- Lower half of a drone's hub. Six arms lie on it, and four of them fold. 100 a year, outdoors, often wet.
- Datum: hub centre, x along the fixed arms, mm.
- Standoffs below, M3 threads: (±36, ±35). Folding roots sweep over the upper face here.
- Fixed arms' clamps, M2.5: (±32, ±10.5), (±71, ±10.5).
- Fold pivots, M3: (±16, ±27.7).
- Arm catches, M2.5: (±22.6, ±63.2), (±17, ±66.4).
- Latches below: 6 mm pegs rise through at (±39.3, ±43.1). Their M3 bolts are at (±64.6, ±16.1). A peg needs 0.2 toward its bolt, and 0.8 on the far side, to which it leans when pressed down.
- Eighteen leads and two tubes rise within 16 of the centre. A plug of 8.4 × 3.8 passes at (0, −47).
- Load: 21 N upward at one rotor, 375 out, which puts up to 81 N on a standoff.

The folding roots slide across the standoffs' screws, so these must lie flush. I use 90° countersinks 6.72 mm across. They are 1.66 mm deep, which is why the plate is 2 mm thick.

It is 6061-T6 sheet, anodised against the wet. The holes for clamps, pivots, catches and latches must agree with one another, so drilling, countersinking and routing happen in one set-up. Laser cutting would leave the countersinks for a second one.

The outline, 154 × 146 mm, encloses the outermost clamps and catches. A 38 mm hole passes the leads and tubes. The peg holes are 7 mm, and their centres lie 0.3 mm farther from the latches' bolts than the pegs do, at (±39.1, ±43.3). The triangular window at y = −47 is 14.6 mm wide, enough for the plug, and the same window is repeated at the opposite end. Two more triangles lie under the fixed arms. Outer corners have a 4 mm radius and windows 2 mm, which a small cutter follows.

The model, in CadQuery:

```python
"""Lower plate."""

import cadquery as cq

SIDES = (1, -1)  # starboard, port


def four(x, y):
    return [(x, y), (-x, y), (-x, -y), (x, -y)]


def pos(x, y, angle=0):
    return cq.Location((x, y, 0), (0, 0, 1), angle)


def point(location):
    return location.toTuple()[0][:2]


CLEAR = {2.5: 2.7, 3: 3.2, 4: 4.3}  # ISO 273 fine clearance holes
SUNK_HEAD_D = 6.72  # ISO 10642 M3
STANDOFFS = four(36, 35)
PLATE_T = 2
PLATE_CORNERS = [(77, 14), (72, 22), (51, 55), (28, 68), (14, 73)]  # one quarter
PLATE_CORNER_R, WINDOW_R = 4, 2
SIDE_WINDOW = [(31, 0), (58, -15.5), (58, 15.5)]
END_WINDOW = [(0, 34), (13.5, 58), (-13.5, 58)]
LEAD_HOLE_D = 38
CLAMP_X, CLAMP_SCREW_Y = (32, 71), 10.5
PIVOT_R = CLAMP_X[0]
PEG_X = 25
PEG_Y = 12.5
PEG_D = 6
PEG_PLAY = 0.5
LATCH_L = 37
LATCH_SKEW = 107
PEG_HOLE_AHEAD = 0.3
CATCH_R = 66
CATCH_SCREWS = (12, 18.5)
ARM_ANGLES = range(0, 360, 60)
FOLDS = {2: -1, 3: 1, 5: -1, 6: 1}  # arm, and the way that it swings toward its fixed neighbour
ARMS = [pos(0, 0, a) for a in ARM_ANGLES]
PIVOTS = [ARMS[k - 1] * pos(PIVOT_R, 0) for k in FOLDS]
LATCHES = [pivot * pos(PEG_X, way * PEG_Y, way * LATCH_SKEW) for pivot, way in zip(PIVOTS, FOLDS.values())]
PEG_HOLES = [point(latch * pos(-PEG_HOLE_AHEAD, 0)) for latch in LATCHES]
LATCH_BOLTS = [point(latch * pos(LATCH_L, 0)) for latch in LATCHES]
CLAMPS = [(side * x, 0) for side in SIDES for x in CLAMP_X]
CLAMP_BOLTS = [(x, side * CLAMP_SCREW_Y) for x, _ in CLAMPS for side in SIDES]
PIVOT_BOLTS = [point(pivot) for pivot in PIVOTS]
CATCH_BOLTS = [point(ARMS[k - 1] * pos(CATCH_R, -way * y)) for k, way in FOLDS.items() for y in CATCH_SCREWS]


def rounded_plate(corners, radius):
    outline = cq.Sketch().polygon([*corners, corners[0]]).vertices().fillet(radius)
    return cq.Workplane("XY").placeSketch(outline).extrude(PLATE_T)


def plate_blank():
    half = PLATE_CORNERS + [(-x, y) for x, y in reversed(PLATE_CORNERS)]
    blank = rounded_plate(half + [(-x, -y) for x, y in half], PLATE_CORNER_R)
    for corners in (SIDE_WINDOW, END_WINDOW):
        window = rounded_plate(corners, WINDOW_R)
        blank = blank.cut(window).cut(window.rotate((0, 0, 0), (0, 0, 1), 180))
    return blank


plate = (
    plate_blank()
    .faces(">Z")
    .workplane(origin=(0, 0, 0))
    .hole(LEAD_HOLE_D)
    .pushPoints(CLAMP_BOLTS + CATCH_BOLTS)
    .hole(CLEAR[2.5])
    .pushPoints(PIVOT_BOLTS)
    .hole(CLEAR[3])
    .pushPoints(PEG_HOLES)  # for the latches
    .hole(PEG_D + 2 * PEG_PLAY)
    .pushPoints(LATCH_BOLTS)
    .hole(CLEAR[3])
    .pushPoints(STANDOFFS)
    .cskHole(3.4, SUNK_HEAD_D, 90)
)

result = plate
```
